- Closes the front left corner of a vehicle's nose cowl and lets air in to the cooler behind it.
- Datum: the lower end of the nose's left edge. Sizes are given outward, back and up.
- The flat nose's edge rises to 440 up. The raked front's edge then runs to the eave at 148 out, 107 back, 650 up.
- The cowl's top begins 15 inward of the datum, 145 back and 725 up.
- The cowl ends 210 back, 3 short of the engine hood's front wall, which is open to the cooler. The vehicle's side lies 148 out.
- Two M6 screws hold it to the frame's side, 165 and 193 back, 205 up.
- It also carries a reflector on an M6 stud and, from inside, a vent grille on three 4.8 mm tapping screws.
- Rain, branches, vibration. 12 a year.

Three flat faces meet here: a slanted corner facet, a short side and a sloping roof strip. I make them from one blank of 2 mm DC01, laser-cut and bent twice with an inside radius of 3 mm. One fold turns the facet 54° into the side. The other turns the side 65° into the roof. Separate pieces would put visible welds along both folds. At twelve a year a press tool is out of the question.

The facet's top is cut along the line of the raked front, so the two sheets meet edge to edge for welding. The roof strip is trimmed on a slant for the same reason.

Air enters mainly through the lowest of three slanted slots, 20 mm wide, and a three-cornered opening below them. The top slot, from 470 up, lets in next to none, as the grille's own openings end 402 up, and the middle one has a single 4 mm row of them behind it. The grille needs its rows 16 apart instead of 32 and carried on to 496 up, cut short along its slanted top edge. Beside these vents are 5.3 mm holes for the grille's screws and a 6.6 mm hole for the reflector. Two more 6.6 mm holes in the side take the frame screws. The side also has an upright slot, 40 mm wide.

The part in build123d (millimetres):

```python
"""Left corner. Corner facet of the cowl with its slanted vents, the short side behind it.
x runs outward, y back and z up from the vehicle's origin; the brief's datum lies at (560, -1900, 300)."""

from math import acos, atan2, cos, degrees, dist, radians, sin, tan
from build123d import *

HALF_W = 708
SKIN = 2
SKIN_R = 3
NOSE_Y, NOSE_HALF, NOSE_Z, KNEE_Z, RAKE, SLOPE, EAVE, ROOF_HALF, DASH_Y = -1900, 560, 300, 740, 27, 320, 236, 545, -1690
BROW_Y, BROW_Z = NOSE_Y + SLOPE * sin(radians(RAKE)), KNEE_Z + SLOPE * cos(radians(RAKE))
EAVE_Y, EAVE_Z = NOSE_Y + EAVE * sin(radians(RAKE)), KNEE_Z + EAVE * cos(radians(RAKE))
COWL_SCREWS = [(y, 505) for y in (-1735, -1707)]
VENT_SCREWS, REFLECTOR = [(60, 500), (150, 500), (150, 850)], (110, 435)
Y = Vector(0, 1, 0)
Z = Vector(0, 0, 1)
CLEAR = {5: 5.5, 6: 6.6, 8: 9, 10: 11, 12: 13.5, 14: 15.5, 16: 17.5}
TAPPING_CLEAR = 5.3


def polar(r, angle, centre=(0, 0)):
    return centre[0] + r * cos(radians(angle)), centre[1] + r * sin(radians(angle))


def joined(runs):
    """A face from runs of one point (a corner) or three (an arc), joined by straight lines."""
    edges = []
    for run, following in zip(runs, runs[1:] + runs[:1]):
        if len(run) == 3:
            edges.append(Edge.make_three_point_arc(*run))
        if (following[0] - run[-1]).length > 1e-6:
            edges.append(Edge.make_line(run[-1], following[0]))
    face = Face(Wire(edges))
    return face if face.normal_at().Z > 0 else -face


def outline(*corners):
    """A face through corners (x, y) or (x, y, fillet radius)."""
    points, runs = [Vector(*c[:2]) for c in corners], []
    for k, (corner, p) in enumerate(zip(corners, points)):
        r = corner[2] if len(corner) > 2 else 0
        back, on = (points[k - 1] - p).normalized(), (points[(k + 1) % len(points)] - p).normalized()
        half = radians(back.get_angle(on)) / 2
        runs.append([p + back * r / tan(half), p + (back + on).normalized() * (r / sin(half) - r), p + on * r / tan(half)] if r else [p])
    return joined(runs)


def around(*discs):
    """A face whose rim runs anticlockwise round discs (x, y, radius); radius 0 is a sharp corner."""
    normals = [degrees(atan2(b[1] - a[1], b[0] - a[0]) - acos((a[2] - b[2]) / dist(a[:2], b[:2]))) for a, b in zip(discs, discs[1:] + discs[:1])]
    runs = []
    for k, (x, y, r) in enumerate(discs):
        sweep = (normals[k] - normals[k - 1]) % 360
        runs.append([Vector(*polar(r, normals[k - 1] + sweep * f, (x, y))) for f in ((0, 0.5, 1) if r else (0,))])
    return joined(runs)


def strip(t, *corners):
    """The section of a bent sheet: corners (x, y, inside radius) lie on one face, and the metal is t to the left of their run."""
    points, near, far = [Vector(*c[:2]) for c in corners], [], []
    ways = [(b - a).normalized() for a, b in zip(points, points[1:])]
    for corner, p, a, b in zip(corners, points, ways[:1] + ways, ways + ways[-1:]):
        q = p + Z.cross(a + b) * (t / (1 + a.dot(b)))
        r = corner[2] if len(corner) > 2 else 0
        metal_inside = a.cross(b).Z * t > 0
        near.append((p.X, p.Y, r and r + abs(t) * metal_inside))
        far.append((q.X, q.Y, r and r + abs(t) * (not metal_inside)))
    return outline(*near, *far[::-1])


def slot(a, b, width):
    return around((*a, width / 2), (*b, width / 2))


def pierce(plane, faces, depth):
    """Cuts outlines that are drawn on a plane through depth to each side of it."""
    extrude([plane * face for face in faces], depth, both=True, mode=Mode.SUBTRACT)


FACET = Vector(HALF_W - NOSE_HALF, EAVE_Y - NOSE_Y, 0)
FACET_PLANE = Plane((NOSE_HALF, NOSE_Y, 0), x_dir=FACET, z_dir=FACET.cross(Z))
ROOF = Vector(HALF_W - ROOF_HALF, 0, EAVE_Z - BROW_Z)
ROOF_PLANE = Plane((ROOF_HALF, 0, BROW_Z), x_dir=ROOF, z_dir=ROOF.cross(Y))


def disc(d, centre):
    return Pos(centre) * Face(Wire.make_circle(d / 2))


with BuildPart() as part:
    with BuildSketch(Plane.XY.offset(NOSE_Z)):
        add(strip(-SKIN, (NOSE_HALF, NOSE_Y), (HALF_W, EAVE_Y, SKIN_R), (HALF_W, DASH_Y)))
    extrude(amount=EAVE_Z - NOSE_Z - 5)
    with BuildSketch(Plane.XZ.offset(-DASH_Y)):
        add(strip(-SKIN, (HALF_W, EAVE_Z - 10), (HALF_W, EAVE_Z, SKIN_R), (ROOF_HALF, BROW_Z)))
    extrude(amount=DASH_Y - EAVE_Y - 4)
    pierce(ROOF_PLANE, [outline((-5, EAVE_Y), (ROOF.length, EAVE_Y), (ROOF.length - 9, EAVE_Y + 4), (-5, BROW_Y + 2))], 5)
    vents = [slot((108, 808), (137, 780), 20), slot((68, 746), (144, 680), 20), slot((38, 688), (150, 584), 20), outline((28, 525, 5), (112, 525, 5), (28, 610, 5))]
    pierce(FACET_PLANE, [outline((-5, KNEE_Z - 6), (FACET.length - 4, EAVE_Z - 5), (-5, EAVE_Z - 5)), *vents], 5)
    pierce(FACET_PLANE, [disc(TAPPING_CLEAR, p) for p in VENT_SCREWS] + [disc(CLEAR[6], REFLECTOR)], 5)
    pierce(Plane.YZ.offset(HALF_W), [disc(CLEAR[6], p) for p in COWL_SCREWS] + [slot((-1735, 370), (-1735, 440), 40)], 5)

result = part.part
```
